The pendulum of a letter scale carries a thin graduated arc. Its near end is riveted to the lever; this part holds the far end.

- Rivets: 1.6 mm, one at the lever's elbow and one at the arc, 60.5 mm apart in a straight line.
- It lies flat between the lever's front face and the arc's rear face.
- The arc is 12 mm wide at the far rivet, which sits in the middle of that width; do not reach past its outer edge.
- When the scale is overloaded, a fixed 2.5 mm steel pin meets the lower edge 52 mm from the elbow rivet, with 22 N.
- Keep it light, since it swings with the pendulum.
- Dry office air, in view. One per scale, 20,000 a year.

The overload sets the width. Held at its two rivets, the strip bends under the stop with 22 x 52 x 8.5 / 60.5 = 160 N·mm. Set on edge to that force, a strip 5 mm wide and 0.8 mm thick sees about 50 MPa, which C260 brass takes easily, and it weighs only about 2 g.

The width also leaves 1.65 mm of brass beside each 1.7 mm rivet hole, twice the thickness, so the holes can be pierced in the same die that blanks the outline.

At the elbow the end is rounded about the rivet. At the arc the strip runs on 6 mm past the rivet, to the arc's outer edge, and so backs the thin arc across its whole width. The corners there are rounded to 0.5 mm. It is tumbled and bronzed.

The part in FreeCAD (millimetres):

```python
"""Brace."""

from math import cos, radians, sin

import FreeCAD as App
import Part
from FreeCAD import Vector


def swung(r, angle):
    """The point r from the main pivot, at an angle to the right of straight down."""
    return Vector(r * sin(radians(angle)), -r * cos(radians(angle)), 0)


CORNER = 0.5
RIVET_HOLE = 1.7
STRIP_T = 0.8
BRACE_W = 5
ARC_R = 66
ARC_W = 12
ARC_FAR = 77
ELBOW_RIVET = Vector(5, -3, 0)
FAR_RIVET = swung(ARC_R, ARC_FAR)
BRACE_L = (FAR_RIVET - ELBOW_RIVET).Length

end_x = BRACE_L + ARC_W / 2
sides = Part.makePolygon([
    Vector(0, -BRACE_W / 2, 0),
    Vector(end_x, -BRACE_W / 2, 0),
    Vector(end_x, BRACE_W / 2, 0),
    Vector(0, BRACE_W / 2, 0),
])
round_end = Part.Arc(
    Vector(0, BRACE_W / 2, 0),
    Vector(-BRACE_W / 2, 0, 0),
    Vector(0, -BRACE_W / 2, 0),
).toShape()
outline = Part.Wire(sides.Edges + [round_end])
brace = Part.Face(outline).extrude(Vector(0, 0, STRIP_T))

corners = [
    e for e in brace.Edges
    if e.BoundBox.XMin > end_x - 0.01 and e.BoundBox.ZLength > STRIP_T / 2
]
brace = brace.makeFillet(CORNER, corners)

for x in (0, BRACE_L):
    brace = brace.cut(Part.makeCylinder(RIVET_HOLE / 2, STRIP_T + 2, Vector(x, 0, -1)))

result = brace
Part.show(result)
```
